High on the arch of a driverless truck, a safety scanner looks down the path from a sheet-steel housing tilted by 45°. It needs something to stand on. The housing's side walls are 115.4 mm apart inside, and the inner face of its front is 53.7 from the scanner's axis; all are 2.3 thick and can be welded. The scanner weighs 1.2 kg, has a base of 102 x 104, and takes four M5 screws from below, 70 apart across the housing and 50 fore and aft, centred on the axis. Allow for jolts of 3 g. Its aim must not shift in use. One per truck, 300 a year, indoors.

The load is small: 1.2 kg at 3 g is 35 N. What counts is that the scanner keeps its aim, so the shelf spans the full 115.4 between the side walls and is welded in, with no joint that could slip.

A flat blank of DC01 sheet, 3.04 thick and 90 deep, is stiff enough. Taken as a strip resting on its two ends, it bends about 0.03 mm under the jolt, so it needs no folded edges. The sheet welds readily to the thinner walls.

At 90 deep it supports most of the scanner's 104 base and ends 8.7 short of the housing's front. Four 5.5 holes at 70 x 50 give the M5 screws a little play for squaring up the scanner. Laser cutting makes outline and holes in one go, and the shelf is painted with the housing.

The model, in FreeCAD:

```python
"""Scanner shelf."""

import FreeCAD as App
import Part
from FreeCAD import Vector

T2 = 2.28
T3 = 3.04
CLEAR = {3: 3.4, 4: 4.5, 5: 5.5, 6: 6.6, 8: 9, 10: 11, 12: 13.5, 16: 17.5}
SCANNER_SCREWS = [(u, v) for u in (-35, 35) for v in (-25, 25)]
HOUSING_HALF = 60

width = 2 * (HOUSING_HALF - T2)
height = 90
thickness = T3

piece = Part.makeBox(width, height, thickness, Vector(-width / 2, -height / 2, 0))
holes = [Part.makeCylinder(CLEAR[5] / 2, thickness, Vector(u, v, 0)) for u, v in SCANNER_SCREWS]

result = piece.cut(holes)
Part.show(result)
```
